In the head of a sewer camera, each lamp shines through a toughened glass disc, 26 mm across and 3 thick, that lies on an O-ring, and this part holds the disc down. The aluminium lamp pod has an M28 × 1 thread 6.2 mm deep, the glass's outer face lies 5 mm below the pod's face, the lamp needs a clear 19 mm opening at the glass, and a turning fork passes 11.5 mm in front. Inside gas at 0.3 bar pushes the glass out with about 15 N, sewage and grit lie outside, crews change broken glasses on site, and 800 are fitted a year.

A threaded ring presses evenly on the glass, and a crew can unscrew it. I turn it from 303 stainless and passivate it, because its face is scraped by grit and its thread has to come undone after months in sewage. Stainless alone doesn't keep the thread free: wet with sewage, it makes the pod's aluminium corrode and seize, so the thread must get waterproof grease each time the ring is fitted.

It is 5.5 mm high, so it stands 0.5 mm proud of the pod when the glass is seated. Its bore is 19 mm at the glass, which leaves a bearing ring 3.5 mm wide on the disc. From 1 mm up, the bore opens as a cone to 25.5 mm, about 36 degrees each side, so the ring doesn't cut off the lamp's spread.

Four notches, 2 mm wide and 2.5 deep, are plunged into the rim with an end mill for a pin spanner; a drill would skid on the cone. They break into the cone, which keeps metal between them and the thread.

The part in CadQuery (millimetres):

```python
"""Bezel. A threaded ring that holds a lamp's glass down at z = 0; four notches take the spanner."""

import cadquery as cq

BEZEL_THREAD = 28
BEZEL_T = 5.5
BEZEL_MOUTH = 25.5
LAMP_BORE = 19

bezel = (
    cq.Workplane("XZ")
    .polyline([
        (LAMP_BORE / 2, 0),
        (BEZEL_THREAD / 2 - 0.6, 0),
        (BEZEL_THREAD / 2, 0.6),
        (BEZEL_THREAD / 2, BEZEL_T - 0.5),
        (BEZEL_THREAD / 2 - 0.5, BEZEL_T),
        (BEZEL_MOUTH / 2, BEZEL_T),
        (LAMP_BORE / 2, 1),
    ])
    .close()
    .revolve(360, (0, 0, 0), (0, 1, 0))
    .faces(">Z")
    .workplane(origin=(0, 0, BEZEL_T))
    .polarArray(BEZEL_MOUTH / 2 - 0.8, 45, 360, 4)
    .hole(2, 2.5)
)

result = bezel
```
